Two starter batteries sit in a steel tray beside the engine of a generator set. The tray needs two identical supports, 700 mm apart, standing out from the side rail of the base frame.

Datum for each support: the rail's upright inner face, the support's own centre line, and the tray's underside. The rail is 5 mm steel plate. The tray covers 115 to 295 mm out from the rail and stands on top; it ends 5 mm past the centre line, on the side away from the other support. An M8 hold-down rod passes 205 mm out and 18 mm off the centre line, on the side away from the other support, with a nut above and below. Below the tray there is 150 mm of free height.

Batteries, tray and hold-down weigh 52 kg, shared equally and centred 205 mm out. Allow three times that weight for transport. Expect vibration, damp and some acid. Yearly need: 600.

Each support is a short cantilever: 26 kg at 205 mm from the rail, three times over in transport, so 26 × 9.81 × 3 × 0.205 = 157 N·m at the rail, where I weld it on.

I fold a channel from 4 mm S235, 80 mm wide with 45 mm legs pointing down. The flat top gives the tray a seat to weld to, and the legs put depth where the bending is. The section modulus is about 4,060 mm³, so the stress at the rail is 157,000 / 4,060 = 39 MPa. That is low for mild steel and leaves room for vibration at the weld. The legs also spread the pull over 45 mm of the rail's 5 mm plate.

The length is 295 mm, to the tray's far edge. The rod stands on opposite sides of the centre line in the two supports, so I cut two 9 mm holes, 18 mm either side. One part then fits both places, and one hole in each stays empty. It is painted after welding.

CAD program (CadQuery, mm):

```python
"""Battery bracket."""

import cadquery as cq


def row(count, pitch, middle=0):
    return [middle + (k - (count - 1) / 2) * pitch for k in range(count)]


HALF = 635  # half the width of the base frame, over its side rails
CLEARANCE = {3: 3.4, 4: 4.5, 4.8: 5.5, 5: 5.5, 6: 6.6, 8: 9, 10: 11, 12: 13.5, 16: 17.5}
TANK_T = 4
SKID_T = 5
SKID_INSIDE = HALF - SKID_T
BATTERY_AT = cq.Vector(-425, 1880, 1085)
TRAY_BRACKET_YS = row(2, 700)
HOLD_DOWN_YS = row(2, 736)

WIDTH = 80
HEIGHT = 45
LENGTH = SKID_INSIDE + BATTERY_AT.x + 90


def bend_radius(t):
    return t if t < 6 else 1.5 * t


def block(width, height, top, radius):
    """Block along x, with its two long top edges rounded."""
    return (
        cq.Workplane("XY", origin=(0, 0, top - height))
        .box(LENGTH, width, height, centered=(False, True, False))
        .edges("|X and >Z")
        .fillet(radius)
    )


outside = block(WIDTH, HEIGHT, 0, bend_radius(TANK_T) + TANK_T)
inside = block(WIDTH - 2 * TANK_T, HEIGHT - TANK_T, -TANK_T, bend_radius(TANK_T))

bracket = (
    outside.cut(inside)
    .copyWorkplane(cq.Workplane("XY"))
    .pushPoints([(SKID_INSIDE + BATTERY_AT.x, y - middle) for y, middle in zip(HOLD_DOWN_YS, TRAY_BRACKET_YS)])
    .hole(CLEARANCE[8], TANK_T)
)

result = bracket
```
